Three wide windows and two narrow ones round the top of a hand-sized nutrunner show its state in blue light, so that a worker sees it from any side.

Requirements for one wide window:
- It sits in a pocket in the aluminium body: 19 mm round the tool, 12 mm along it, corner radius 3.
- The pocket's flat floor lies 20 mm from the tool's axis; the body's outside radius is 25 mm.
- Light comes through a 6 mm hole in the middle of the floor and should fill the window.
- It must not stand proud of the body, where it would be scratched or knocked out.
- It is glued in from outside and survives knocks from tools.
- 6,000 a year.

A tinted window with a curved face, 6,000 times a year, is a job for injection moulding. Polycarbonate is clear enough for a lamp and tough enough for knocks.

The back is flat and measures 18.8 × 11.8 mm, so it drops into the pocket with 0.1 mm a side for glue. Its corners follow the pocket's 3 mm radius. The sides taper by 1° toward the face, which lets the part leave the mould and opens the gap a little for surplus glue.

The face is curved to the body's own 25 mm radius, but lies 0.8 mm deeper, so the pocket's edge takes the scrapes. That makes the window 4.2 mm thick in the middle and about 2.4 mm at its ends. The thick middle stands over the 6 mm hole, which gives the light some depth to spread, but a clear window would not be filled. Inside polycarbonate the light leans at most 39° from straight out, so by the time it meets the curved face, there 3.5 mm above the floor, it gains 2.8 mm on the hole's edge and leaves about 3.5 mm at each end all but dark. The window is therefore moulded in a blue light-diffusing grade, which scatters light to the ends; a sample in its pocket has to show whether they are bright enough. There are no hooks or undercuts, since glue holds it.

CAD program (build123d, mm):

```python
"""Lens, of blue light-diffusing polycarbonate. Its back lies on z = 0, the pocket's floor; the tool's axis runs along Y at z = -20."""

from build123d import *

TOP_R = 25
LAMP = (19, 12, 3)
LAMP_SEAT = 20


def pad(plane, points, size, corner=0):
    """A sketch of rectangles, with round corners if a radius is given."""
    with BuildSketch(plane) as sketch, Locations(*points):
        RectangleRounded(*size, corner) if corner else Rectangle(*size)
    return sketch.sketch


CENTRE = [(0, 0)]
size = LAMP

with BuildPart() as window:
    extrude(pad(Plane.XY, CENTRE, (size[0] - 0.2, size[1] - 0.2), size[2]), TOP_R - LAMP_SEAT, taper=1)
    with Locations((0, 0, -LAMP_SEAT - 0.8)):
        Cylinder(TOP_R, 2 * size[1], rotation=(90, 0, 0), mode=Mode.INTERSECT)

result = window.part
```
